- 5,000 a year, for the gear train of a small servo: this wheel takes the drive from a fast pinion and passes it to the slower pinion on its own axis.
- Datum: the deck's top face, z up, on the wheel's axis.
- Driving pinion: module 0.3, 11 teeth, 20 degrees, shift +0.6, centres 7.8 mm; free teeth z 0 to 1.3.
- A fixed tower stands on the same axis: 5.4 mm across up to z 3.2, then a 3.8 mm bush flange up to z 3.5.
- Carried pinion: module 0.3, 9 teeth, 20 degrees, shift +0.6, turned down to 3.1 mm from z 3.5 up to a shoulder at z 5.15.
- Neighbours: side walls 6.7 mm from the axis; a lip on the deck at the case's end, 6.5 mm from the axis and up to z 0.9; another pinion, 5.6 mm across, at 7.8 mm centres from z 1.3 up; a wheel overhead at z 5.9.
- Stall load: 27 N at the teeth. Greased.

The teeth have to run low beside the tower, while the pinion that carries them starts above it. The wheel is therefore a bell.

Centres of 7.8 mm at module 0.3 make 52 teeth in all, so this wheel has 41, shifted -0.6. It is 12.54 mm across, 0.43 mm clear of each wall and 0.23 mm clear of the lip. The face is 1.0 mm, which keeps it below the neighbouring pinion.

The bell's 5.8 mm bore clears the tower by 0.2 mm a side. The outside is 7.0 mm, and the cap is 1.5 mm thick, so the bore ends 0.15 mm above the bush flange.

A broached hole in the cap matches the pinion's stub teeth: their tips centre it with 0.01 mm of grip, and their flanks carry 27 N × 6.15 mm = 0.17 N m. A countersink leads the stub in up to its shoulder.

It is 16MnCr5, turned outside, hollowed, broached, hobbed and case-hardened for the narrow face.

The model, in CadQuery:

```python
"""Second wheel. z = 0 is its lower face, 0.15 above the deck's top face."""

import cadquery as cq
from math import acos, atan2, cos, hypot, pi, radians, sin, sqrt, tan

SINK_ANGLE = 120  # the lead-in of gear and bush bores is shallow, so that it costs little bearing length


class Gear:
    def __init__(self, module, count, shift, tip_d, thinning):  # thinning: its share of the backlash
        self.module, self.count, self.shift = module, count, shift
        self.tip_d, self.thinning = tip_d, thinning


PRESSURE_ANGLE = 20
SECOND_WHEEL = Gear(0.3, 41, -0.6, 12.54, 0.02)
SECOND_PINION = Gear(0.3, 9, 0.6, 3.55, 0.01)
SECOND_SEAT_D = 3.1
SEAT_GRIP, SEAT_RELIEF = 0.01, 0.03  # on the stub teeth's tips; clear of their root
SECOND_FACE = 1.0
BELL_D, BELL_BORE, BELL_H, BELL_CAP = 7.0, 5.8, 5.0, 1.5


def polar(radius, angle):
    return radius * cos(angle), radius * sin(angle)


def root_d(gear):
    return gear.module * (gear.count - 2.5 + 2 * gear.shift)


def teeth(gear, outside=None, inside=None):
    """The outline of an involute spur gear, with a tooth on +x; inside the base circle the flanks are radial."""
    angle, step = radians(PRESSURE_ANGLE), 2 * pi / gear.count
    tip, root, base = (outside or gear.tip_d) / 2, (inside or root_d(gear)) / 2, gear.module * gear.count / 2 * cos(angle)
    foot = (pi / 2 + 2 * gear.shift * tan(angle) - gear.thinning / gear.module) / gear.count + tan(angle) - angle
    rolls = [tan(acos(base / tip)) * sqrt(k / 4) for k in range(5)]
    flank = [(base * hypot(1, roll), foot - roll + atan2(roll, 1)) for roll in rolls]
    land = flank[-1][1]
    outline = cq.Workplane("XY").moveTo(*polar(root, -foot))
    for k in range(gear.count):
        at = lambda radius, turn: polar(radius, k * step + turn)
        outline = (
            outline.lineTo(*at(base, -foot))
            .spline([at(r, -a) for r, a in flank[1:]], includeCurrent=True)
            .threePointArc(at(tip, 0), at(tip, land))
            .spline([at(r, a) for r, a in flank[-2::-1]], includeCurrent=True)
            .lineTo(*at(root, foot))
            .threePointArc(at(root, step / 2), at(root, step - foot))
        )
    return outline.close()


def toothed_seat(pinion, seat_d):
    """A wheel's broached hole: centred on the tips of its pinion's stub teeth, and driven by their flanks."""
    return teeth(pinion, seat_d - SEAT_GRIP, root_d(pinion) + 2 * SEAT_RELIEF)


def sink_depth(d):
    return d / 2 / tan(radians(SINK_ANGLE / 2))


def sink(d):
    """A shallow countersink, d across at z = 0, as a body to cut with; it reaches down."""
    return (
        cq.Workplane("XZ")
        .polyline([(0, 0), (d / 2, 0), (0, -sink_depth(d))])
        .close()
        .revolve(360, (0, 0), (0, 1))
    )


result = (
    teeth(SECOND_WHEEL)
    .extrude(SECOND_FACE)
    .union(cq.Workplane("XY").circle(BELL_D / 2).extrude(BELL_H))
    .cut(cq.Workplane("XY").circle(BELL_BORE / 2).extrude(BELL_H - BELL_CAP))
    .cut(toothed_seat(SECOND_PINION, SECOND_SEAT_D).extrude(BELL_H))
    .cut(sink(SECOND_SEAT_D).translate((0, 0, BELL_H)))
)
```
